Window cover for the frame of a robot-carried dosing head. Staff look through it at a moving coupling, and it keeps fingers and dirt out. It comes off whenever the head is changed.

The frame's front face is 120 mm wide and 131 mm high, round an opening 84 mm wide and 95 mm high in its middle. Measured from the centre of that face, the M6 threads are at x = ±19, y = −56.5 and at x = ±39.5, y = +56.5.

A motor, 72 mm wide, hangs 13.7 mm in front of the upper part, so screws and cover must fit behind it and the cover must leave sideways. The motor's corners are notched, which gives the upper two screws room to be drawn out beside it. M6 cap screws with 1.6 mm washers are standard on this frame. There is no load beyond knocks and the robot's shaking. 300 pieces a year.

Polycarbonate is clear and takes a knock without splintering, which glass or acrylic would not do as well. I rout the pane from 3 mm sheet taped to the table; its outline and holes need no other step.

It measures 118 × 129 mm, 1 mm inside the frame's edges all round, so nothing catches on its rim. It overlaps the opening by 17 mm on every side. The corners have a 2 mm radius.

Thickness is limited by the motor. Pane, washer and M6 head add up to 3 + 1.6 + 6 = 10.6 mm, which leaves 3.1 mm behind the motor. Once its screws are out, the pane slides away sideways through the 13.7 mm gap.

The four holes are 6.6 mm, plain and without countersinks, so the washers spread the load and the plastic is not wedged apart.

The part in CadQuery (millimetres):

```python
"""Pane."""

import cadquery as cq

CLEARANCE = {3: 3.4, 4: 4.5, 5: 5.5, 6: 6.6, 8: 9}

FRAME_Z = 352
TOP_Z = 465
PANE_W, PANE_H, PANE_T, PANE_LOW_X, PANE_HIGH_X = 118, 129, 3, 19, 39.5
PLATE_SPAN = TOP_Z - FRAME_Z  # between the middles of the top and bottom plates
PANE_HOLES = [(s * x, y) for x, y in ((PANE_LOW_X, -PLATE_SPAN / 2), (PANE_HIGH_X, PLATE_SPAN / 2))
    for s in (-1, 1)]

result = (
    cq.Workplane("XY")
    .rect(PANE_W, PANE_H)
    .extrude(PANE_T)
    .edges("|Z")
    .fillet(2)
    .faces(">Z")
    .workplane(origin=(0, 0, PANE_T))
    .pushPoints(PANE_HOLES)
    .hole(CLEARANCE[6])
)
```
